Between a drone rotor's upper bearing and the hexagon head of its shaft there is a gap of 2.4 mm, which has to be filled so that the rotor keeps about 0.15 mm of end play there and rests on the bearing when it isn't lifting. The shaft is 1.97 mm in diameter and turns at up to 6,000 rpm, the oil-filled bronze bush is 4 mm across, the head measures 4 mm across flats, and a fixed cap surrounds the place with a 5.3 mm hole. Assemblers slip the piece on by hand, either way up, 240,000 times a year.

The gap less the play gives a length of 2.25 mm. The piece only carries the rotor's small weight and an occasional knock from above, so plastic is enough; acetal slides well on bronze and holds its length in damp air.

The bore is 2.1 mm, which slips over the shaft with 0.13 mm to spare. The outside is 4.6 mm, about the width of the hexagon over its corners, and 0.35 mm remains all round in the cap's hole.

Both outer edges have a 0.3 mm chamfer. That makes the ends alike, so it can't be fitted wrongly. It is moulded round a plain pin and parted at half its height.

CAD program (FreeCAD, mm):

```python
"""Spacer, drawn in its place on the drone: z counts up from the seam between the body's shells.
The upper bearing's top is at 17.6 and the underside of the shaft's head at 20."""

import FreeCAD as App
import Part
from FreeCAD import Vector

BUSH_BORE = 2
BUSH_PROUD = 0.2
END_FLOAT = 0.15
TUBE_TOP = 17.4
SPACER_D, SPACER_TOP = 4.6, 20


def post(d, tip, root):
    """An upright post or core pin, d across."""
    return Part.makeCylinder(d / 2, root - tip, Vector(0, 0, tip))


spacer = post(SPACER_D, TUBE_TOP + BUSH_PROUD + END_FLOAT, SPACER_TOP)
spacer = spacer.makeChamfer(0.3, [e for e in spacer.Edges if isinstance(e.Curve, Part.Circle)])
spacer = spacer.cut(post(BUSH_BORE + 0.1, TUBE_TOP, SPACER_TOP))

result = spacer
Part.show(result)
```
